This block ties a guide rod and a hydraulic cylinder to the right upright of a forklift attachment. Measure from the guide rod's axis: up, forward, and inward from the upright's inner face.

The guide rod is 25 mm and must be held straight, against about 0.8 kN m when a fork jams. The cylinder's axis is 75 up. Its base has a 20 mm spigot 9 long, an M10 thread on its axis and a 5 mm dowel hole 15 forward. It pushes outward with up to 31.9 kN and pulls with 4.

The upright spans 23 behind to 22 forward. It offers a seat 2 deep, from 20 down to 123 up, open in front, with a 6 mm ledge left at the rear, and holes for M10 screws from outside at 40 and 110 up, 2 forward. A sliding sleeve stops 48 inward. A fork's shank passes 25 forward. A sliding arm passes below and in front, its bevelled edge running from 19 forward, 12 down to 7 forward, 24 down. 600 a year.

Holding the rod straight sets the thickness. Less the lead-ins, about 29 mm of bore grips the rod, and 0.8 kN m presses its edges with 6M / (d × L²), about 230 MPa, which S355 takes. Half the length would need four times that. So the block is 32 mm thick, 2 of them in the seat, and the rod's bore goes right through.

It is sawn from S355 flat, milled, and bored and reamed, since rod and cylinder must be parallel. The cylinder's spigot enters a 20 mm hole, 10 deep, beside a dowel hole. A screw from the outer face, its head sunk 14 mm, takes the 4 kN pull. The outward push goes straight into the upright.

Two M10 threads take the upright's screws. A rebate clears the ledge, so the block slides in from the front and stops there. A 17 mm bevel on the lower front corner leaves about 4 mm to the passing arm.

The model, in CadQuery:

```python
"""Right anchor block. x runs forward and y up from the guide rod's axis; z runs outward from the block's inner face, which lies 30 inward of the upright's."""

import cadquery as cq

SIDE_D = 45
SIDE_REAR = 16
BLOCK_SEAT = 2
BLOCK_LEDGE = 6
GUIDE_Y = 39
GUIDE_Z = 279
GUIDE_D = 25
CYLINDER_PITCH = 75
BLOCK_T, BLOCK_CHAMFER, BLOCK_OVER = 30 + BLOCK_SEAT, 17, 20
BLOCK_REBATE, BLOCK_LEAD = BLOCK_SEAT + 0.5, 1  # takes the upright's ledge
BLOCK_REAR, BLOCK_FRONT = SIDE_REAR - GUIDE_Y, SIDE_REAR + SIDE_D - GUIDE_Y  # flush with the upright, clear of a fork's shank
BLOCK_REACH = 123  # from the guide rod, past the cylinder
BLOCK_SCREWS = (319, 389)
BLOCK_SCREW_Y = 41
M10_HOLE, M10_BORE, M10_SINK = 11, 17, 12
CAP_SPIGOT_D = 20
CAP_SPIGOT_L = 9
DOWEL_D, DOWEL_L, DOWEL_AT = 5, 12, 15


def block_outline():
    """An anchor block about the guide rod: u forward, v toward its cylinder. The bevel lets the sliding arm pass."""
    return [
        (BLOCK_REAR, -BLOCK_OVER),
        (BLOCK_FRONT - BLOCK_CHAMFER, -BLOCK_OVER),
        (BLOCK_FRONT, BLOCK_CHAMFER - BLOCK_OVER),
        (BLOCK_FRONT, BLOCK_REACH),
        (BLOCK_REAR, BLOCK_REACH),
    ]


def block_screws():
    return [(BLOCK_SCREW_Y - GUIDE_Y, z - GUIDE_Z) for z in BLOCK_SCREWS]


rebate = cq.Workplane("XY", origin=(BLOCK_REAR, 0, BLOCK_T)).box(2 * BLOCK_LEDGE, 2 * BLOCK_REACH + 2, 2 * BLOCK_REBATE)

part = (
    cq.Workplane("XY")
    .polyline(block_outline())
    .close()
    .extrude(BLOCK_T)
    .cut(rebate)
    .faces(">Z")
    .edges("<X")
    .chamfer(BLOCK_LEAD)
)

part = (
    part.faces("<Z")
    .workplane(origin=(0, 0, 0))
    .cskHole(GUIDE_D, GUIDE_D + 1, 90)
    .faces("<Z")
    .workplane(origin=(0, CYLINDER_PITCH, 0))
    .cskHole(CAP_SPIGOT_D, CAP_SPIGOT_D + 1, 90, depth=CAP_SPIGOT_L + 1)
    .faces(">Z")
    .workplane(origin=(0, CYLINDER_PITCH, BLOCK_T))
    .cboreHole(M10_HOLE, M10_BORE, M10_SINK + BLOCK_SEAT)
    .faces("<Z")
    .workplane(origin=(DOWEL_AT, CYLINDER_PITCH, 0))
    .hole(DOWEL_D, DOWEL_L / 2 + 1)
    .faces(">Z")
    .workplane(origin=(0, 0, BLOCK_T))
    .pushPoints(block_screws())
    .hole(10)
)

result = part
```
